This stop limits the tilt of a crawler's wheel module to 12° each way and keeps the module, about 7 kg, from swinging further when the robot is lifted off the steel: up to 70 N, plus knocks on landing. It is fixed to the module's side plate at an M5 thread through 10 mm of aluminium, 92.4 mm from the tilt axis, and reaches across a 4 mm gap into a curved slot, 12.4 mm wide, in a fixed aluminium plate 12 mm thick, beyond which only 2 mm is free at the slot's upper end, where a box stands. With the module level the stop lies 12 mm below that box, and is put in and screwed down from that side. Both plates stand in sea water and must stay insulated from each other, and 40 stops are needed a year.

A bare screw in the slot would join the two plates electrically and dent the slot's ends. So the screw wears a sleeve of acetal, turned from rod and parted off.

The sleeve is 12 mm in diameter, which leaves 0.2 mm a side in the slot. At 11.5 mm long it crosses the gap and enters the slot by 7.5 mm, and stays 4.5 mm below the plate's far face.

A 9 mm counterbore, 7 mm deep, swallows the head of an M5 cap screw, which ends 2 mm below the rim and so cannot touch the plate. The wall round the head is 1.5 mm; the steel head lies close behind it and backs it when the stop strikes. The floor under the head is 4.5 mm thick, so an M5 x 12 screw still has 7.5 mm of thread in the side plate.

The model, in OpenSCAD:

```openscad
// Stop sleeve.

$fn = 96;

LEAD = 0.5;
STOP_D = 12;
STOP_L = 11.5;

// Revolves a half section of [diameter, z] corners about z.
module turn(profile) {
    rotate_extrude()
        polygon([for (p = profile) [p[0] / 2, p[1]]]);
}

turn([
    [5.5, 0],
    [STOP_D, 0],
    [STOP_D, STOP_L - LEAD],
    [STOP_D - 2 * LEAD, STOP_L],
    [9, STOP_L],
    [9, 4.5],
    [5.5, 4.5]
]);
```
